A fabric strap has to be held on the lower rim of a prosthetic palm shell without anything hard reaching the child's hand.

- Strap: 51 mm wide, 1.5 mm thick. It lies flat under the rim and turns down at the wall's inner face.
- Rim: 4.5 mm wide. It has two pilot holes, 1.7 mm across and 9 mm deep, 2.4 mm from the inner face. They lie 11.5 and 43.5 mm from the strap's rear edge.
- Screws: thread-forming, 2.2 × 13 mm, pan head 4.2 mm across, entering from below.
- Nothing may stand inward of the wall's inner face except the strap itself.
- The strap pulls down with 24 N, spread over its width.
- Skin nearby, sweat, up to 40 °C.
- Quantity: 60 a year.

Screw heads alone would hold the tape at two points and let it pucker between them. A bar as long as the tape is wide, 51 mm, presses all of it.

The width follows from the screw line: 2.4 mm to each side gives 4.8 mm, flush with the inner face and just wide enough for the 4.2 mm heads. The two edges on the strap's side are rounded to 1.5 mm, so the tape turns down over a curve.

At 3.6 mm thick, the bar and strap leave 13 - 5.1 = 7.9 mm of screw in the rim, within the 9 mm holes. Between screws 32 mm apart, 0.47 N/mm bends it with at most 60 N mm. On a section modulus of about 8.6 mm³, with the edges rounded, that is 7 MPa, which suits solid PLA. It is printed flat with the round edges up, and the corners in plan are rounded to 2 mm.

CAD program (CadQuery, mm):

```python
"""Strap clamp. Presses the whole width of a palm strap on the palm's rim; the strap leaves over a round edge."""

import cadquery as cq

LEAD_IN = 0.3
PALM_INSIDE_HALF = 28
STRAP_SCREW_X, STRAP_SCREW_Y = (16, 48), 30.4
STRAP_W = 51
STRAP_T = 1.5
PALM_STRAP_X = 4.5
CLAMP_W, CLAMP_T, CLAMP_CORNER_R = 2 * (STRAP_SCREW_Y - PALM_INSIDE_HALF), 3.6, 2
STRAP_HOLE_D = 2.4
FROM_X = (False, True, False)

outline = (
    cq.Workplane("XY")
    .box(STRAP_W, CLAMP_W, CLAMP_T, centered=FROM_X)
    .edges("|Z")
    .fillet(CLAMP_CORNER_R)
)

clamp = (
    cq.Workplane("XY")
    .box(STRAP_W, CLAMP_W, CLAMP_T, centered=FROM_X)
    .edges("|X and >Z")
    .fillet(STRAP_T)
    .edges("|X and <Z")
    .chamfer(LEAD_IN)
    .intersect(outline)
    .faces(">Z")
    .workplane(origin=(0, 0, CLAMP_T))
    .pushPoints([(x - PALM_STRAP_X, 0) for x in STRAP_SCREW_X])
    .hole(STRAP_HOLE_D)
)

result = clamp
```
